- Upper strap of a wrist compass, between the case and the buckle. 100,000 a year.
- Case end: lugs 18.1 mm apart, reaching 1.9 mm beyond the bar's axis; the case wall is 2.4 mm behind it. The bar runs in a metal sleeve, 2.0 mm across and 17.5 long.
- Buckle end: spring bar 1.5 mm thick, in a frame 16.1 mm wide inside. A tongue, 2.0 mm wide, curls round the bar to 3.6 mm across and swings open.
- A sliding loop with a 17.4 × 4.0 mm passage must go on over the buckle end and stay near the buckle.
- The other strap's holes lie 43 to 115 mm from its own bar. The bars on the case are 46 mm apart. Wrists: about 150 to 220 mm.
- Pull: 50 N. Sweat, sun, salt water, -20 to 60 °C.

Soft against skin and proof against salt water, polyether TPU suits the strap; polyester grades break down in warmth and wet. It is moulded in its worn curve, so it needn't be forced round the wrist.

Bar to bar it measures 72 mm along its back. With 46 mm of case and 43 mm to the first hole, the loop starts at 161 mm; the last hole, at 115 mm, makes it 233. The wrist lies at least 1.6 mm further in, which takes off 2π × 1.6, some 10 mm: that suits wrists of about 150 to 220 mm.

The case end is 17.8 mm wide between the lugs, with a 2.1 mm tunnel for the sleeve. Beyond them the strap is 19.6 mm wide and narrows to 15.8 mm for the frame. Three ribs stiffen the wide part; two are cored from behind to keep the walls even.

The buckle knuckle is 3.8 mm thick, so the loop passes over it. Its 1.8 mm tunnel leaves 1.0 mm walls. A 7 × 2.2 mm slot frees the tongue. The load there is 50 / (13.6 × 2 × 1.0), about 1.8 MPa. The web between the pads is weaker, 15.8 mm wide and 1.3 thick: it bears 50 / (15.8 × 1.3), about 2.4 MPa. TPU breaks at some 30 MPa, and at perhaps half that at 60 °C, so both hold.

The model, in CadQuery:

```python
"""Short strap."""

from itertools import accumulate
from math import asin, cos, radians, sin
import cadquery as cq

SHORT = -2, [(3, 0), (27, 15), (8, 33), (11, 0), (8, 23), (15, 4)]
STRAP_T, WEB_T, HEAD_W, NECK_W, STRAP_W = 1.6, 1.3, 19.6, 17.8, 15.8
LOOP = 60
SHORT_TAPER = (8, 47)
KNUCKLE_R, KNUCKLE_END, KNUCKLE_MARK, NECK_L = 1.9, 1.65, (6.5, 0.5, 0.9), 3.2
RIBS, RIB_H, RIB_EDGE, RIB_INSET = [(0, 9.3), (11.8, 17), (19.3, 25.2)], 1.5, 0.5, 0.15
POCKET_W, POCKET_WALL, POCKET_TO = 13.6, 1, 0.2
CHEEK_T, CHEEK_W, CHEEK_FROM, CHEEK_TO = 3, 2.5, 3.7, 21
SCALLOP_AT, SCALLOP_R, SCALLOP_T = 13.5, 9, 2.2
PAD_W, PAD_GAP, PITCH, SHORT_PADS, PLAIN_L = 5.5, 1.8, 6, 5, 9.5
RAMP_ANGLE, RAMP_L, TONGUE_SLOT = 28, 4.7, (7, 2.2)
PIN_TUNNEL, BAR_TUNNEL = 2.1, 1.8
BACK = KNUCKLE_R - RIB_H  # from the lug pin out to the back line


def length(path):
    return sum(run for run, _ in path[1])


def across(path, s, out=0):
    """The plane of the strap s along its back line and out beyond it: x across it, y along it, z toward the wrist."""
    heading, stretches = radians(path[0]), path[1]
    y, z = BACK * sin(heading), -BACK * cos(heading)
    for run, turn in stretches:
        step = min(run, s)
        half = radians(turn) * step / run / 2
        chord = step * sin(half) / half if half else step
        y += chord * cos(heading + half)
        z += chord * sin(heading + half)
        heading, s = heading + 2 * half, s - step
    origin = (0, y + out * sin(heading), z - out * cos(heading))
    return cq.Plane(origin=origin, xDir=(1, 0, 0), normal=(0, -sin(heading), cos(heading)))


def spot(path, s, out=0):
    """The place s along a strap's back line and out beyond it, in side view."""
    origin = across(path, s, out).origin
    return origin.y, origin.z


def side(path, s, out, width):
    """A side view from that spot, with x along the strap, on the near side of a part of that width."""
    along = across(path, s, out).yDir
    return cq.Workplane(cq.Plane(origin=(-width / 2, *spot(path, s, out)), xDir=along, normal=(1, 0, 0)))


def track(outline, path, start, end, out):
    """Draws the lines and arcs that run beside the back line from start to end, either way."""
    knots = accumulate(run for run, _ in path[1])
    between = [s for s in knots if min(start, end) < s < max(start, end)]
    stops = [start, *sorted(between, reverse=start > end), end]
    for a, b in zip(stops, stops[1:]):
        if across(path, a).zDir == across(path, b).zDir:
            outline = outline.lineTo(*spot(path, b, out))
        else:
            outline = outline.threePointArc(spot(path, (a + b) / 2, out), spot(path, b, out))
    return outline


def band(path, start, end, inner, outer, width, lean=0):
    """A stretch of strap between two depths; its ends lean in toward the outer one."""
    high_start, high_end = start + lean if start else 0, end - lean
    outline = cq.Workplane("YZ", origin=(-width / 2, 0, 0)).moveTo(*spot(path, start, inner))
    outline = track(outline, path, start, end, inner).lineTo(*spot(path, high_end, outer))
    return track(outline, path, high_end, high_start, outer).close().extrude(width)


def rod(center, radius, width):
    """A round bar across the strap."""
    return cq.Workplane("YZ", origin=(-width / 2, *center)).circle(radius).extrude(width)


def at_edges(strip, width):
    """Two strips of that width along the strap's edges."""
    shift = (HEAD_W - width) / 2
    return strip.translate((-shift, 0, 0)).union(strip.translate((shift, 0, 0)))


def margins(path, taper, inset=0):
    """What lies beside a tapered strap, or beside its ribs."""
    wide, slim = HEAD_W / 2 - inset, STRAP_W / 2 - inset
    start, end = (spot(path, s)[0] for s in taper)
    return (
        cq.Workplane("XY", origin=(0, 0, -2 * LOOP))
        .polyline([(wide, -LOOP), (HEAD_W, -LOOP), (HEAD_W, LOOP), (slim, LOOP), (slim, end), (wide, start)])
        .close()
        .extrude(4 * LOOP)
        .mirror("YZ", union=True)
    )


def strap(path, taper, notches):
    """What both straps share: knuckle, ribs, cheeks, taper, and pads on the wrist side between the notches."""
    body = band(path, 0, length(path), -WEB_T, 0, HEAD_W)
    beside_ribs = margins(path, taper, RIB_INSET)
    for start, end in RIBS:
        rib = band(path, start, end, -WEB_T / 2, RIB_H, HEAD_W, RIB_EDGE)
        corners = [
            rib.edges(cq.selectors.NearestToPointSelector((0, *spot(path, s, RIB_H)))).val()
            for s in (start, end)
            if s
        ]
        body = body.union(rib.newObject(corners).fillet(RIB_EDGE).cut(beside_ribs))
    body = body.union(band(path, 0, RIBS[0][1], -BACK - KNUCKLE_R, -WEB_T / 2, HEAD_W))

    # the knuckle's end is flat
    angle = asin(KNUCKLE_END / KNUCKLE_R)
    flat = KNUCKLE_R * cos(angle)
    mid_x, mid_y = KNUCKLE_R * sin(angle / 2), KNUCKLE_R * cos(angle / 2)
    knuckle = (
        side(path, 0, -BACK, HEAD_W)
        .moveTo(0, -KNUCKLE_R)
        .threePointArc((-mid_x, -mid_y), (-KNUCKLE_END, -flat))
        .lineTo(-KNUCKLE_END, flat)
        .threePointArc((-mid_x, mid_y), (0, KNUCKLE_R))
        .close()
        .extrude(HEAD_W)
    )
    body = body.union(knuckle)

    # the ribs are cored from the wrist side
    for start, end in RIBS[1:]:
        body = body.cut(band(path, start + POCKET_WALL, end - POCKET_WALL, -STRAP_T, -POCKET_TO, POCKET_W, RIB_EDGE))

    cheek = band(path, CHEEK_FROM, CHEEK_TO, -CHEEK_T, -WEB_T / 2, CHEEK_W).cut(
        rod(spot(path, SCALLOP_AT, -SCALLOP_T - SCALLOP_R), SCALLOP_R, CHEEK_W)
    )
    body = body.union(at_edges(cheek, CHEEK_W))
    for a, b in zip(notches, notches[1:]):
        pad = band(path, a + PAD_GAP / 2, b - PAD_GAP / 2, -STRAP_T, -WEB_T / 2, PAD_W)
        body = body.union(at_edges(pad, PAD_W))

    # the neck between the lugs
    neck = (
        cq.Workplane(across(path, 0))
        .pushPoints([(-HEAD_W / 2, 0), (HEAD_W / 2, 0)])
        .box(HEAD_W - NECK_W, 2 * NECK_L, 2 * CHEEK_T)
    )
    body = body.cut(neck).cut(margins(path, taper)).cut(rod((0, 0), PIN_TUNNEL / 2, HEAD_W))

    # the oblong on the knuckle's end
    return body.union(cq.Workplane(across(path, 0)).center(0, -KNUCKLE_END).box(*KNUCKLE_MARK))


end = length(SHORT)
bar = across(SHORT, end, -KNUCKLE_R)
bar_spot = spot(SHORT, end, -KNUCKLE_R)
short = strap(SHORT, SHORT_TAPER, [end - k * PITCH for k in range(SHORT_PADS + 1, 0, -1)])

# the buckle's knuckle
ramp = (
    side(SHORT, end, -KNUCKLE_R, STRAP_W)
    .polyline([
        (0, 0),
        (-KNUCKLE_R * sin(radians(RAMP_ANGLE)), KNUCKLE_R * cos(radians(RAMP_ANGLE))),
        (-RAMP_L, WEB_T - KNUCKLE_R),
        (0, -KNUCKLE_R / 2),
    ])
    .close()
    .extrude(STRAP_W)
)
buckle_knuckle = (
    rod(bar_spot, KNUCKLE_R, STRAP_W)
    .union(ramp)
    .union(band(SHORT, end - PLAIN_L, end - KNUCKLE_R, -STRAP_T, -WEB_T / 2, STRAP_W))
)
tongue_slot = cq.Workplane(bar).slot2D(*TONGUE_SLOT, 90).extrude(CHEEK_T, both=True)
short = short.union(buckle_knuckle).cut(rod(bar_spot, BAR_TUNNEL / 2, HEAD_W)).cut(tongue_slot)

result = short
```
